- Clear upper half of a vacuum vessel, lifted by one hand with under 10 N. Heights are from the bench when it stands alone on its rim.
- The base's lip enters it: radius 129 at the bottom, 128.8 at height 6.5 and 126.8 at height 10. The lip's flat top, from radius 126, must stop the lid.
- An O-ring of 7 mm cord lies at mean radius 132.2, its underside at height −1.5. It must be squeezed by 1.5.
- The lid may be set down 3 mm off centre.
- One side port, mouth at radius 148: a stem, 11 at the mouth and narrowing 1 in 16, enters 14 deep; a cap grips a 15 mm outside. The fitted valve hangs 19.9 below the port's axis and must clear the bench.
- Samples reach height 76 within radius 75. Top below 198.
- Vacuum of 0.95 bar for 24 hours; room temperature, dilute ethanol.
- 10,000 a year.

Under 0.95 bar a flat lid would need about 14.5 mm of plastic and weigh over 10 N. A dome carries the pressure in compression with a 4 mm wall and weighs 5.6 N. Its crown radius of 180 mm gives more than three times the needed buckling strength, and leaves 96 mm of height at radius 75.

It is injection moulded in clear polycarbonate. The O-ring's seat lies at height 4, so the ring is squeezed to 5.5 mm just as the ledge at height 10 lands on the lip. The collar opens from a radius of 129.5 to 131 mm and the skirt flares, which together with the tapered lip catches a lid set down askew.

The port's axis is at height 23, so the valve clears the bench by 3 mm. The knob is cored from inside to the same 4 mm wall and has twelve ribs for grip.

CAD program (build123d, mm):

```python
"""Lid."""

from math import radians, tan
from build123d import *

RIM_R, INSIDE_R = 140, 125.5
WALL = 4
DRAFT, LEAD_IN = 1, 0.5
RIB_T, GUSSETS = 2.4, 6
FLANGE_Z = 168
LIP_Z, LIP_R = 179.5, 129
LIP_LEAD_H = 3.5
CORD = 7
SQUEEZE, SKIRT_GAP, SKIRT_T = 1.5, 1.5, 2.5
LIP_PLAY, COLLAR_LEAD, SKIRT_FLARE = 0.5, 1.5, 1.5  # with the lip's lead-in they catch a lid that is 4 aside
COLLAR_Z, SHOULDER_Z, COLLAR_T = 11.5, 14, 3.5
DOME_ANGLE, DOME_Z, CROWN_R, KNUCKLE_R = 3, 117.5, 180, 78
KNOB_Z, KNOB_R, KNOB_ANGLE = 159.5, 19.5, 3
KNOB_RIBS, KNOB_RIB_R, KNOB_RIB_Z = 12, 2, 156.5
LID_GUSSET_Z = 17
LID_ARM_Z = 23
ARM_END, ARM_D, ARM_L, ARM_BLEND = 148, 15, 24, 1
SOCKET_D, SOCKET_TAPER = 11, 1 / 16
LID_Z = FLANGE_Z + SKIRT_GAP
SEAT_Z, LEDGE_Z = CORD - SQUEEZE - SKIRT_GAP, LIP_Z - LID_Z
UP = (Align.CENTER, Align.CENTER, Align.MIN)


def lean(height, angle=DRAFT):
    return height * tan(radians(angle))


def dome_r(z):
    return INSIDE_R - lean(z - LEDGE_Z, DOME_ANGLE)


def knob_r(z):
    return KNOB_R + lean(KNOB_Z - z, KNOB_ANGLE)


def socket_r(depth):
    return (SOCKET_D - depth * SOCKET_TAPER) / 2


def round_corner(sketch, x, y, radius):
    """Rounds the sketch's corner that lies nearest to (x, y)."""
    fillet(sketch.vertices().sort_by_distance((x, y, 0))[0], radius)


def outline(*corners):
    """A half section to revolve; a third figure at a corner rounds it."""
    with BuildSketch() as section:
        with BuildLine():
            Polyline(*[corner[:2] for corner in corners], close=True)
        make_face()
        for corner in corners:
            if len(corner) == 3:
                round_corner(section, *corner)
    return section.sketch


def side_arm():
    """Along x, with its mouth at the origin."""
    with BuildPart() as arm:
        with BuildSketch():
            add(outline((0, 0), (0, ARM_D / 2, LEAD_IN), (-ARM_L, ARM_D / 2 + lean(ARM_L)), (-ARM_L, 0)))
        revolve(axis=Axis.X)
    return arm.part


def socket():
    """The arm's tapered bore, run on through the wall."""
    depth = ARM_L + WALL
    with BuildPart() as bore:
        with BuildSketch():
            add(outline((0, 0), (0, socket_r(0) + LEAD_IN), (-LEAD_IN, socket_r(LEAD_IN)), (-depth, socket_r(depth)), (-depth, 0)))
        revolve(axis=Axis.X)
    return bore.part


def gusset(root_z, tip_z, tip_r):
    """A drafted web from a flange to the wall."""
    with BuildPart() as web:
        for z, reach in (root_z, RIM_R - 1), (tip_z, tip_r):
            with BuildSketch(Plane.XY.offset(z)), Locations((reach, 0)):
                Rectangle(reach - INSIDE_R + WALL, RIB_T - 2 * lean(abs(z - root_z)), align=(Align.MAX, Align.CENTER))
        loft()
    return web.part


def lid_room():
    collar_r, skirt_r, ceiling = LIP_R + LIP_PLAY, RIM_R - SKIRT_T, KNOB_Z - WALL
    with BuildPart() as room:
        # The flared skirt, the ring's seat, the chamfered collar that centres on the lip, the ledge and the dome
        with BuildSketch(Plane.XZ) as section:
            add(outline((0, 0), (skirt_r + SKIRT_FLARE, 0), (skirt_r, SEAT_Z, 0.5), (collar_r + COLLAR_LEAD, SEAT_Z, 0.5), (collar_r, LEDGE_Z - LIP_LEAD_H),
                        (collar_r - lean(LIP_LEAD_H), LEDGE_Z, 1), (INSIDE_R, LEDGE_Z), (dome_r(DOME_Z), DOME_Z), (0, DOME_Z)))
            with Locations((0, DOME_Z - CROWN_R)):
                Circle(CROWN_R - WALL, mode=Mode.INTERSECT)
            round_corner(section, INSIDE_R, KNUCKLE_R, KNUCKLE_R - WALL)
            # The knob is cored from inside
            add(outline((0, 0), (knob_r(0) - WALL, 0), (knob_r(ceiling) - WALL, ceiling, 1.5), (0, ceiling)))
            round_corner(section, KNOB_R, DOME_Z - WALL, 1.5 * WALL)
        revolve(axis=Axis.Z)
    return room.part


def knob_rib(length):
    with BuildPart() as rib:
        Cone(KNOB_RIB_R + lean(length, DRAFT / 2), KNOB_RIB_R, length, rotation=(0, -KNOB_ANGLE, 0), align=UP)
        fillet(rib.edges().filter_by(GeomType.CIRCLE).sort_by(Axis.Z)[-1], 1.5)
    return rib.part


top, collar_r = SEAT_Z + WALL, LIP_R + LIP_PLAY + COLLAR_T
root = DOME_Z - WALL
with BuildPart() as lid:
    # Skirt, flange, collar and dome
    with BuildSketch(Plane.XZ) as section:
        add(outline((0, 0), (RIM_R, 0), (RIM_R - lean(top), top - lean(RIM_R - collar_r, DOME_ANGLE), 1.5), (collar_r, top, 1),
                    (collar_r - lean(WALL), COLLAR_Z, 2), (dome_r(SHOULDER_Z) + WALL, SHOULDER_Z, 1), (dome_r(KNOB_Z) + WALL, KNOB_Z), (0, KNOB_Z)))
        with Locations((0, DOME_Z - CROWN_R)):
            Circle(CROWN_R, mode=Mode.INTERSECT)
        round_corner(section, INSIDE_R, KNUCKLE_R, KNUCKLE_R)
        # Knob
        add(outline((0, 0), (knob_r(0), 0), (KNOB_R, KNOB_Z, 2.5), (0, KNOB_Z)))
        round_corner(section, KNOB_R, DOME_Z, 1.5)
    revolve(axis=Axis.Z)
    with Locations((0, 0, root)), PolarLocations(knob_r(root), KNOB_RIBS, 180 / KNOB_RIBS):
        add(knob_rib(KNOB_RIB_Z - root))
    with PolarLocations(0, GUSSETS, 180 / GUSSETS):
        add(gusset(top - 1, LID_GUSSET_Z, dome_r(LID_GUSSET_Z) + WALL - 0.5))
    with Locations((ARM_END, 0, LID_ARM_Z)):
        add(side_arm())
        fillet(lid.edges(Select.NEW), ARM_BLEND)
        add(socket(), mode=Mode.SUBTRACT)
    add(lid_room(), mode=Mode.SUBTRACT)

result = lid.part
```
